When a carrier is lifted, its wheel arms drop until a steel lug on each meets a stop. This part is the soft face of that stop.

- It sits on a vertical guide rod, 12 mm in diameter, on top of a hexagon foot 19 across flats. The foot's height can be cut to suit the part.
- The lug comes down from above, tilted 2.5°. It is 36 wide and has a 16 hole round the rod.
- Load: about 70 N at rest, with a light knock each time the arm drops.
- Surroundings: floor dust and traces of oil from nearby bushes, indoors.
- It must stay in place while the arm is fitted over the rod.
- 600 a year.

A plain ring cut from sheet is enough, because the stop only quietens a small drop. The rubber is NBR, which stands the oil from the bushes.

The bore is 11.6 mm, so the ring grips the 12 mm rod and stays down during assembly. The outside is 22 mm, which just covers the hexagon's corners at 21.9 mm. It also leaves a ring 3 mm wide outside the lug's 16 mm hole. On that ring 70 N makes about 0.4 MPa, little for rubber. The tilted lug touches one edge first, and the 4 mm thickness gives it something to sink into before it lies flat.

A steel-rule die cuts bore and outside in one stroke. For 600 rings a year it costs far less than a mould, and a flat ring gains nothing from moulding.

The part in FreeCAD (millimetres):

```python
"""Droop washer."""

import FreeCAD as App
import Part
from FreeCAD import Vector

STOP_D = 22
STOP_BORE = 11.6
DROOP_T = 4


def ring(bore, outside, z0, z1):
    base = Vector(0, 0, z0)
    return Part.makeCylinder(outside / 2, z1 - z0, base).cut(
        Part.makeCylinder(bore / 2, z1 - z0, base)
    )


washer = ring(STOP_BORE, STOP_D, 0, DROOP_T)

result = washer
Part.show(result)
```
